- Ends the turn of a crank in a drone's leg drive, both ways: the crank's tail lands on it with the leg down, its arm with the leg up.
- Stands on a 2.5 mm plate with a reamed 3.5 mm hole; an M2.5 × 8 cap screw comes from the far side.
- From the plate's near face, the crank lies between 11 and 15 mm. A link moves beyond 15.2 mm.
- The crank's pivot is 10.6 mm away and has a round foot of 12 mm on the same plate.
- Contact with the crank must be on a 5 mm diameter.
- Worst load: 200 N sideways, in a hard landing.
- 4,000 a year.

A side load 13 mm above a thin plate tries to tip the post, so it needs a broad foot more than a thick pin.

The neighbouring pivot's foot leaves 10.6 − 6 = 4.6 mm beside it. The post's foot is 8 mm across, which keeps 0.6 mm clear. About its edge, 200 N × 13 / 4 = 650 N comes on the M2.5 screw, well within what it can clamp. The thread is 9 mm deep and ends inside the foot.

The foot stops at 10.5 mm, half a millimetre below the crank. The 5 mm pin goes on to 14.9 mm, almost the crank's full thickness, and stays clear of the link. A 3.48 mm spigot, 2.2 mm long, locates the post without reaching through the plate.

It is all round, so it is turned, from 303 stainless, which cuts freely and needs no plating.

CAD program (build123d, mm):

```python
"""Stop post."""

from build123d import *

CUT = Mode.SUBTRACT
PITCH = {2.5: 0.45, 3: 0.5, 4: 0.7}
GEAR_T = 2.5
GEAR_IN = 32.5
CRANK_Y = 17.5
CRANK_T = 4
STOP_D = 5
STOP_FOOT = 8
SPIGOT = {4: 5.5, 2.5: 3.5}
SPIGOT_L = GEAR_T - 0.3


def outline(corners):
    """A polygon through corners (x, y) or (x, y, radius), taken anticlockwise."""
    face = Face(Wire.make_polygon([c[:2] for c in corners]))
    for x, y, r in (c for c in corners if len(c) == 3):
        face = face.fillet_2d(r, [face.vertices().sort_by_distance((x, y, 0))[0]])
    return face


def spun(profile):
    """A solid of revolution about z from corners (r, z) or (r, z, radius)."""
    return Solid.revolve(Plane.XZ * outline(profile), 360, Axis.Z)


def tapped(d, start, way, depth):
    """A blind tapped hole, with the tap drill's run-out and point."""
    core, end = (d - PITCH[d]) / 2, depth + 2 * PITCH[d]
    return Plane(start, z_dir=way) * spun([(0, 0), (d / 2, 0), (d / 2, depth), (core, depth), (core, end), (0, end + 0.6 * core)])


def plain(d, length):
    """The profile of a plain pin with a lead-in at each end."""
    return [(d / 2 - 0.3, 0), (d / 2, 0.3), (d / 2, length - 0.3), (d / 2 - 0.3, length)]


def spigot(screw):
    """The profile of a spigot under z = 0, which stops short of the plate's outer face."""
    r = (SPIGOT[screw] - 0.02) / 2
    return [(r - 0.2, -SPIGOT_L), (r, 0.2 - SPIGOT_L), (r, 0)]


FOOT_H = GEAR_IN - CRANK_Y - CRANK_T - 0.1
STUB_L = GEAR_IN - CRANK_Y - 0.1
STOP_PROFILE = [*spigot(2.5), (STOP_FOOT / 2, 0), (STOP_FOOT / 2, FOOT_H - 0.4), (STOP_D / 2, FOOT_H - 0.4), *plain(STOP_D, STUB_L)[2:]]

with BuildPart() as p:
    add(spun([(0, -SPIGOT_L), *STOP_PROFILE, (0, STUB_L)]))
    add(tapped(2.5, (0, 0, -SPIGOT_L), (0, 0, 1), 9), mode=CUT)

result = p.part
```
